- Face half of a robot's egg-shaped head, about 294 wide, 248 high and 128 deep by the styling.
- Datum: the upright seam plane with the back half, and the head's flat underside.
- Face: flat area 128 mm ahead of the seam, centred 101 mm up. A smoked window, 140.2 × 81.2 × 3, sits there on a steel plate bonded behind the face, and mustn't stand proud.
- Ears: round spigots of 49.6 mm plug in from both sides, 4 mm ahead of the seam and 105 mm up.
- Neck and cables come up through a 50 mm hole in the underside, centred 14 mm ahead of the seam.
- Strips bonded inside lap the seam.
- Loads: handling, and pushes of 100 N.
- Painted, indoors, 100 a year.

The head parts at its widest line, so this half draws straight forward off a forming tool. I use ABS sheet, which bonds and paints well and needs only a cheap tool at 100 a year. The 3.5 mm is the wall after forming: the half has some 135,000 mm² of skin over an opening of 60,000 mm², so the sheet thins to less than half on average and has to start at 8 mm. It is blown up before the tool rises into it, to spread the wall evenly. The underside would lie parallel to the draw, so it gets 1.5° of draft.

The window opening is routed at 141 × 82 with 2 mm corners, 0.4 mm clear all round. It stays inside the flat of the face, so the steel plate behind can bond to a flat rim. With 3.5 mm of wall, a 3 mm window on that plate ends about half a millimetre under the surface, where it is less easily scratched. The wall round the opening must be gauged on the first formed pieces: under 3 mm, the window would stand proud.

The ear and neck holes are both 50 mm and cross the seam. Each half is bored for its own share, and the ears' spigots then help to line the halves up. The mating edge stands 0.08 mm back for the joint.

The model, in FreeCAD:

```python
"""Head front. x runs forward from the seam plane; z counts up from the robot's floor, and the underside meets the seam at z = 1252."""

import math
import FreeCAD as App
import Part
from FreeCAD import Vector

WALL, DRAFT, GLUE, HALF_JOINT = 3.5, 1.5, 0.1, 0.08
NECK_TOP = 1248
HEAD = [
    (-143, 13, 13, 15, 2, 2, 1378),
    (-139, 38, 38, 43, 2.1, 2.1, 1378),
    (-128, 67, 67, 76, 2.1, 2.1, 1377),
    (-109, 92, 92, 105, 2.1, 2.1, 1376),
    (-80, 115, 111, 129, 2.1, 2.1, 1373),
    (-44, 128, 121, 142, 2.1, 2.1, 1370),
    (0, 130, 128, 147, 2.1, 2.1, 1370),
    (42, 121, 125, 143, 2.1, 2.1, 1370),
    (78, 111, 113, 133, 2.2, 2.2, 1365),
    (105, 98, 94, 119, 2.3, 2.4, 1358),
    (121, 78, 75, 102, 2.7, 2.8, 1355),
    (128, 56, 56, 83, 4, 4, 1353),
]
NECK_GAP = 4
HEAD_LOW = NECK_TOP + NECK_GAP
THROAT_X, THROAT_D = 14, 50  # the way up for the neck tube and the cables
FACE_X, FACE_Z = HEAD[-1][0], HEAD[-1][6]
WINDOW_W = 141
WINDOW_H = 82
WINDOW_R = 2
EAR_X = 4
EAR_Z = 1357
EAR_SEAT_D = 50
FRAME_X = FACE_X - WALL - GLUE


def blend(rows):
    """Gives the row at any place u, counted in rows, on curves that pass through the rows and never overshoot them."""
    steps = [math.hypot(b[0] - a[0], max(abs(v - u) for u, v in zip(a[1:4], b[1:4]))) for a, b in zip(rows, rows[1:])]
    rates = [[(v - u) / h for u, v in zip(a, b)] for a, b, h in zip(rows, rows[1:], steps)]
    inner = [[3 * (g + h) / ((2 * h + g) / p + (h + 2 * g) / q) if p * q > 0 else 0 for p, q in zip(a, b)] for a, b, g, h in zip(rates, rates[1:], steps, steps[1:])]
    slopes = [rates[0], *inner, rates[-1]]

    def row(u):
        k = min(max(int(u), 0), len(steps) - 1)
        t, h = u - k, steps[k]
        return [(1 + 2 * t) * (1 - t) ** 2 * a + t * (1 - t) ** 2 * h * p + t * t * (3 - 2 * t) * b + t * t * (t - 1) * h * q for a, b, p, q in zip(rows[k], rows[k + 1], slopes[k], slopes[k + 1])]

    return row


head_row = blend(HEAD)


def outline(row, angle):
    """The point of a row's section at an angle: along its reach, and across."""
    c, s = math.cos(math.radians(angle)), math.sin(math.radians(angle))
    reach, n = (row[1], row[4]) if c > 0 else (row[2], row[5])
    k = (abs(c) ** n + abs(s) ** n) ** (-1 / n)
    return reach * k * c, row[3] * k * s


def head_point(u, angle):
    row = head_row(u)
    z, y = outline(row, angle)
    return Vector(row[0], -y, row[6] + z)


def surface(point, u, angle, inset=0.0):
    """A point that lies inset under a surface."""
    normal = (point(u, angle + 0.005) - point(u, angle - 0.005)).cross(point(u + 0.001, angle) - point(u - 0.001, angle))
    normal.normalize()
    return point(u, angle) - normal * inset


def spline(points):
    curve = Part.BSplineCurve()
    curve.interpolate(Points=points, PeriodicFlag=True, Parameters=[float(i) for i in range(len(points) + 1)])
    return curve.toShape()


def head_body(inset):
    wires, count = [], 3 * (len(HEAD) - 1)
    for i in range(count + 1):
        points = [surface(head_point, i / 3, 180 + j * 360 / 40, inset) for j in range(40)]
        if i in (0, count):
            points = [Vector(HEAD[-1][0] - inset if i else HEAD[0][0] + inset, p.y, p.z) for p in points]
        wires.append(Part.Wire([spline(points)]))
    return Part.makeLoft(wires, True, False, False, 8)


def half_space(point, normal, inset=0.0):
    """All that lies beyond a plane that is moved back by inset."""
    direction = Vector(*normal)
    direction.normalize()
    place = App.Placement(Vector(*point) - direction * inset, App.Rotation(Vector(0, 0, 1), direction))
    return Part.makeBox(4000, 4000, 2000, Vector(-2000, -2000, 0)).transformed(place.toMatrix())


def cylinder(radius, height, centre, x_dir, z_dir):
    """A cylinder about its centre, with its seam edge towards x_dir."""
    place = App.Placement(centre, App.Rotation(x_dir, z_dir.cross(x_dir), z_dir, "ZXY"))
    return Part.makeCylinder(radius, height, Vector(0, 0, -height / 2)).transformed(place.toMatrix())


def head_form(way, inset):
    """The whole head, with the flat over the neck, which has the draft for the front (way 1) or the back (way -1)."""
    return head_body(inset).cut(half_space((0, 0, HEAD_LOW), (way * math.tan(math.radians(DRAFT)), 0, -1), inset))


def head_half(way):
    half = head_form(way, 0).common(half_space((way * HALF_JOINT, 0, 0), (way, 0, 0)))
    half = half.cut(head_form(way, WALL))
    half = half.cut(cylinder(EAR_SEAT_D / 2, 400, Vector(EAR_X, 0, EAR_Z), Vector(-way, 0, 0), Vector(0, 1, 0)))
    return half.cut(cylinder(THROAT_D / 2, 20, Vector(THROAT_X, 0, HEAD_LOW), Vector(-way, 0, 0), Vector(0, 0, 1)))


window = Part.makeBox(20, WINDOW_W, WINDOW_H, Vector(FRAME_X - 10, -WINDOW_W / 2, FACE_Z - WINDOW_H / 2))
window = window.makeFillet(WINDOW_R, [e for e in window.Edges if abs(e.Length - 20) < 1e-6])
front = head_half(1).cut(window)

result = front
Part.show(result)
```
